Design the right flank of a driverless forklift's welded body, 150 a year, indoors. x runs forward from the rear face, y out from the centre, z up from the floor.

- Decks and bulkhead (x 535 to 550) end at y 505, rear corners rounded 45; above z 965 the bulkhead ends at y 430. Stay inside y 515: a scanner looks along the flank.
- That scanner needs x below 55, z 70 to 180 free.
- Rear cover: M5 screws at y 415, z 205, 475, 745, 1015.
- Top line: z 1055 at x 56, 1168 from x 330 to 1080. Front wall: from there to x 1170 at z 600, then down to the leg's top, z 242. These sheets are bent to outside radii of 120 at x 330, 60 at x 1080 and 1500 at z 600. Sill: z 70.
- Load wheel: 260 diameter at x 1650, z 130, 2,220 kg; its guard has radius 153. The flank helps carry the leg's bending.
- The battery leaves sideways through x 590 to 1030, z 280 to 811; its hatch covers 565 to 1055, 262 to 857.
- An 84 mm fan breathes through a 240 x 122 mat at x 557, z 1028.

One sheet from the rear corner to the wheel arch avoids seams in the visible flank and lets the leg's bending run on into the body. I take 5 mm S235, cut by laser and rolled round the rear corner with a 50 mm outside radius. It returns to y 400, which gives the cover's M5 threads a flat strip.

The battery opening is 462 x 567 mm: 11 mm of play at each side of the battery, and 14 mm of lap under the hatch all round. Below it a strip 206 mm deep stays whole, because the leg pulls there.

The arch is a rim from radius 141 to 153 mm, so the tyre clears it by 11 mm and the guard can be welded behind it.

Six slanted slots of 116 x 13 mm open about 8,800 mm2, against 5,500 for the fan, and all lie within the mat. The low rear corner is notched for the scanner.

The part in CadQuery (millimetres):

```python
"""Right side. It lies at minus y, where the brief counts y outward."""

import cadquery as cq

SKIN = 5
HALF_WIDTH = 510
SILL, LEG_TOP, REAR_TOP, BODY_TOP = 70, 242, 1055, 1168
CORNER_R, RETURN_Y = 50, 400
SLOPE_FOOT = 56
SLOPE_HEAD = 330
BODY_FRONT, KNEE_Z, KNEE_R, BROW_X, BROW_R = 1170, 600, 1500, 1080, 60
NOTCH_X, NOTCH_Z = 55, 180
VENT_X, VENT_Z, VENT_PITCH, VENT_LONG, VENT_WIDE, VENT_LEAN = 482, 1028, 30, 116, 13, 117
REAR_SCREWS = [(-415, z) for z in (205, 475, 745, 1015)]
HATCH_X = (565, 1055)
HATCH_Z = (262, 857)
HATCH_LAP = 14
LEG_END = 1720
AXLE_X = 1650
WHEEL_D = 260
AXLE_Z = WHEEL_D / 2
ARCH_IN = 141
ARCH_OUT = 153
ARCH_FROM = 32
DEPTH = HALF_WIDTH + 1


def rect(u0, u1, v0, v1):
    """A block through the side, from its limits in x and z."""
    return (
        cq.Workplane("XZ")
        .center((u0 + u1) / 2, (v0 + v1) / 2)
        .rect(u1 - u0, v1 - v0)
        .extrude(DEPTH)
    )


def outline(*corners):
    """A polygon through the side; a third number rounds that corner."""
    body = cq.Workplane("XZ").polyline([c[:2] for c in corners]).close().extrude(DEPTH)
    for u, v, radius in (c for c in corners if len(c) == 3):
        body = body.edges(cq.selectors.NearestToPointSelector((u, -DEPTH / 2, v))).fillet(radius)
    return body


panel = outline(
    (-1, NOTCH_Z), (NOTCH_X, NOTCH_Z), (NOTCH_X, SILL), (AXLE_X, SILL),
    (AXLE_X - 70, AXLE_Z + 135), (AXLE_X - 120, LEG_TOP, 80), (BODY_FRONT, LEG_TOP),
    (BODY_FRONT, KNEE_Z, KNEE_R), (BROW_X, BODY_TOP, BROW_R), (SLOPE_HEAD, BODY_TOP, 120),
    (SLOPE_FOOT, REAR_TOP), (-1, REAR_TOP),
)

# wheel arch
axle = cq.Plane(origin=(AXLE_X, 0, AXLE_Z), xDir=(1, 0, 0), normal=(0, -1, 0))
below_arch = (
    cq.Workplane(axle)
    .transformed(rotate=(0, 0, ARCH_FROM))
    .center(0, -WHEEL_D / 2)
    .rect(2 * WHEEL_D, WHEEL_D)
    .extrude(DEPTH)
)
panel = (
    panel.union(cq.Workplane(axle).circle(ARCH_OUT).extrude(DEPTH))
    .cut(cq.Workplane(axle).circle(ARCH_IN).extrude(DEPTH))
    .cut(below_arch)
    .cut(rect(BODY_FRONT, LEG_END, 0, SILL))
)

# vents and hatch
vents = (
    cq.Workplane("XZ")
    .pushPoints([(VENT_X + k * VENT_PITCH, VENT_Z) for k in range(6)])
    .slot2D(VENT_LONG, VENT_WIDE, VENT_LEAN)
    .extrude(DEPTH)
)
hatch = rect(
    HATCH_X[0] + HATCH_LAP, HATCH_X[1] - HATCH_LAP, HATCH_Z[0] + HATCH_LAP, HATCH_Z[1] - HATCH_LAP
).edges("|Y").fillet(8)
panel = panel.cut(vents).cut(hatch)

# the bent sheet, seen from above
folded = (
    cq.Workplane("XY")
    .moveTo(0, -RETURN_Y)
    .lineTo(0, CORNER_R - HALF_WIDTH)
    .tangentArcPoint((CORNER_R, -HALF_WIDTH), relative=False)
    .lineTo(AXLE_X + WHEEL_D, -HALF_WIDTH)
    .lineTo(AXLE_X + WHEEL_D, SKIN - HALF_WIDTH)
    .lineTo(CORNER_R, SKIN - HALF_WIDTH)
    .tangentArcPoint((SKIN, CORNER_R - HALF_WIDTH), relative=False)
    .lineTo(SKIN, -RETURN_Y)
    .close()
    .extrude(BODY_TOP + 1)
)
screws = cq.Workplane("YZ").pushPoints(REAR_SCREWS).circle(5 / 2).extrude(SKIN)

result = panel.intersect(folded).cut(screws)
```
